In a UAV's nose wheel, two 6201 bearings (12 x 32 x 10 mm) sit in a hub whose seat floors are 34 mm apart. A 12 mm axle pin runs through both, and its nut clamps the fork and inner rings together with up to 8 kN.

Design the piece that passes this clamping force from one inner ring to the other, so the balls aren't squeezed. It stands still on the axle while the hub turns round it. The hub's bore is 28 mm between the seats, and the inner rings, whose corners take 0.6 to 1 mm, have flat faces from 14 mm at worst to about 18 mm across. The wheel works outdoors, in wet and dirt behind the bearing seals. 24 a year.

A plain sleeve between the inner rings is all this takes. It is turned from 6061 bar, which is light and, once anodised, stands the damp.

Length is the size that matters: 34.1 mm, with both ends faced square, to 0.1 mm over the measured distance between the hub's seat floors. Shorter than that distance, and tightening the nut would load the balls sideways. A length of just 34 mm would end up shorter: 8 kN on the section of 110 mm² squeezes it by 0.04 mm. At 34.1 mm it stays 0.06 mm over. The second bearing is then pressed in only until its inner ring meets the spacer. That leaves 0.1 mm behind its outer ring, which can follow when the nut squeezes the spacer. The fork's legs spring apart by the same 0.1 mm.

The bore is 12.2 mm, so it slides over the pin without being a fit of its own. The outside is 17 mm. That bears on the inner rings only, within their 18 mm faces, and leaves 5.5 mm all round to the turning hub. With 0.3 mm edges its ends are 16.4 mm across. Against a ring with 1 mm corners it touches over about 57 mm², so 8 kN presses it at 140 MPa, under the alloy's yield of about 240. An outside of 15.6 mm would touch over only 23 mm², at 350 MPa.

CAD program (CadQuery, mm):

```python
"""Nose bearing spacer."""

import cadquery as cq

NOSE_WHEEL = {"tyre": (150, 45), "bead": (70, 32), "web": 14, "bearing": (12, 32, 10), "bolts": (5, 52), "windows": (9, 52), "valve": (6, 20)}
NOSE_HUB = (38, 54)
SPACER_OVER = 0.1  # how much longer it is than the distance between the seat floors, for the nut squeezes it

d, _, wide = NOSE_WHEEL["bearing"]
length = NOSE_HUB[1] - 2 * wide + SPACER_OVER

result = (
    cq.Workplane("XY")
    .circle((d + 5) / 2)  # its ends reach well past the rings' corners
    .extrude(length)
    .faces("<Z or >Z")
    .edges()
    .chamfer(0.3)
    .faces(">Z")
    .workplane()
    .hole(d + 0.2)
)
```
